Open samples pass under this gripper, so the guide channel beside each jaw needs a cover; vacuum is drawn beneath it. Datum: the seam with the neighbouring cover is x 0, and the row of screws is y 0, on the body's flat top. Two M1.6 screws stand at x 2.9 and 12.3, with heads 1.25 high. The channel's edge is at y -3.5. The jaw's side slides past at y -4.555 and must never be touched. The body's side is at y 2.125 and its end at x 17.825, where an end plate 0.5 thick is to be lapped. A finger passes 2.2 mm above the body's top. The cover comes off for service. 2,000 a year are needed.

The finger's underside leaves 2.2 mm of height. With 0.5 mm sheet the screw heads end at 1.75, so even a finger wide enough to cover them would clear by 0.45.

The plate is a plain rectangle, 18.275 x 6.375. Its inner edge overhangs the channel by 0.75 mm and stops at y -4.25, about 0.3 mm from the jaw. That narrow slit is where the vacuum draws air in. The outer edge is flush with the body's side, and the far end laps the end plate completely. At the seam I hold it back by 0.05 mm.

Two 1.8 mm holes give the M1.6 screws room to set the slit evenly. Stainless 304 needs no coating that could flake on to a sample. Laser cutting takes no tool, which suits 2,000 a year, and tumbling removes the burrs.

The part in build123d (millimetres):

```python
"""Side shield. Seam at x = 0, row of screws on y = 0."""

from build123d import *

BODY_L = 44.45
BODY_W = 19.05
END_X, SIDE_Y = BODY_L / 2, BODY_W / 2
SHIELD_T = 0.5
SHIELD_SLOT = 6.3
SEAM_X, SEAM = 4.4, 0.1
SHIELD_XS, SHIELD_Y, SHIELD_HOLE = (7.3, 16.7), 7.4, 1.8
SHIELD_END = END_X + SHIELD_T  # the top shields lap over the end shields

with BuildPart() as shield:
    with Locations((SEAM / 2, SHIELD_SLOT / 2 - SHIELD_Y)):
        Box(SHIELD_END - SEAM_X - SEAM / 2, SIDE_Y - SHIELD_SLOT / 2, SHIELD_T, align=Align.MIN)
    with Locations(*[(x - SEAM_X, 0) for x in SHIELD_XS]):
        Hole(SHIELD_HOLE / 2)

result = shield.part
```
